Each motor pod of our drone has a navigation lamp on its circuit board, which shines down through the pod's floor. It needs a cover that spreads the light and keeps water out.

Take the motor's axis as datum, with x pointing outward. The hole in the floor is 16 mm across, at x = 44, and the floor is 3.6 mm thick. The flat underside ends at 68 mm radius. Drain holes of 3 mm at x = 0, y = ±56 must stay open. Nothing else limits the room below the pod for the first 30 mm.

The lamp should be seen from below and from the side. It meets rain, grit and vibration, and carries no load. Six per aircraft, 120 a year, with no money for a mould.

To be seen from the side, the lens has to stand out below the floor. It is a block 13 mm deep that covers the pod's outer end from x = 24 to 65 mm and is 64 mm wide. It stays 3 mm inside the floor's edge and clear of the drains.

Its sides draw in by 3 mm toward the bottom and its four upright corners are rounded, so grit finds no sharp corner to chip. The rim of the outer face is drawn sharp, though: round it to about 1 mm with abrasive paper before the lens is glued on.

A round stub of 15.7 mm, 5 mm high, passes through the 16 mm hole. It places the lens for gluing and stands 1.4 mm above the floor's inner face. From the stub's top a 12 mm well leads the light 16 mm down, and 2 mm of resin close it.

With a stub of only 3 mm the well would be a trap: its mouth would lie 0.6 mm below the floor's inner face, so water on its way to the drains would run in, up to 1.6 ml, and couldn't get out. The 5 mm stub keeps that water out, and 3.5 mm remain under the circuit board for the lamp.

It is printed in clear resin, standing on its outer face, which needs no mould. Its outside is then rubbed matt to spread the light. A smoked tint would miss the view from the side. Light crosses only 2 mm of resin downward, but over 12 mm outward and over 23 mm to the left and right. A tint that passes 70% through 2 mm passes less than 12% and 2% there.

CAD program (CadQuery, mm):

```python
"""Lamp lens. The navigation lamp's lens under the pod's outer end. Clear resin, rubbed matt outside."""

import math
import cadquery as cq

BASE_WALL = 3.6
LAMP_X, LAMP_HOLE, LENS_FROM, LENS_R, LENS_HALF, LENS_H = 44, 16, 24, 65, 32, 13


def plan(inset):
    r, half, x = LENS_R - inset, LENS_HALF - inset, LENS_FROM + inset
    corner = math.sqrt(r**2 - half**2)
    return (
        cq.Sketch()
        .segment((x, -half), (corner, -half))
        .arc((corner, -half), (r, 0), (corner, half))
        .segment((corner, half), (x, half))
        .close()
        .assemble()
        .vertices()
        .fillet(8 - inset)
        .reset()
    )


lens = (
    cq.Workplane("XY")
    .placeSketch(plan(3).moved(cq.Location(cq.Vector(0, 0, -LENS_H))), plan(0))
    .loft(ruled=True)
)
# stands above the floor, whose water would fill the well
spigot = cq.Workplane("XY").center(LAMP_X, 0).circle(LAMP_HOLE / 2 - 0.15).extrude(BASE_WALL + 1.4)
well = cq.Workplane("XY").center(LAMP_X, 0).circle(LAMP_HOLE / 2 - 2).extrude(LENS_H - 2, both=True)

result = lens.union(spigot).cut(well)
```
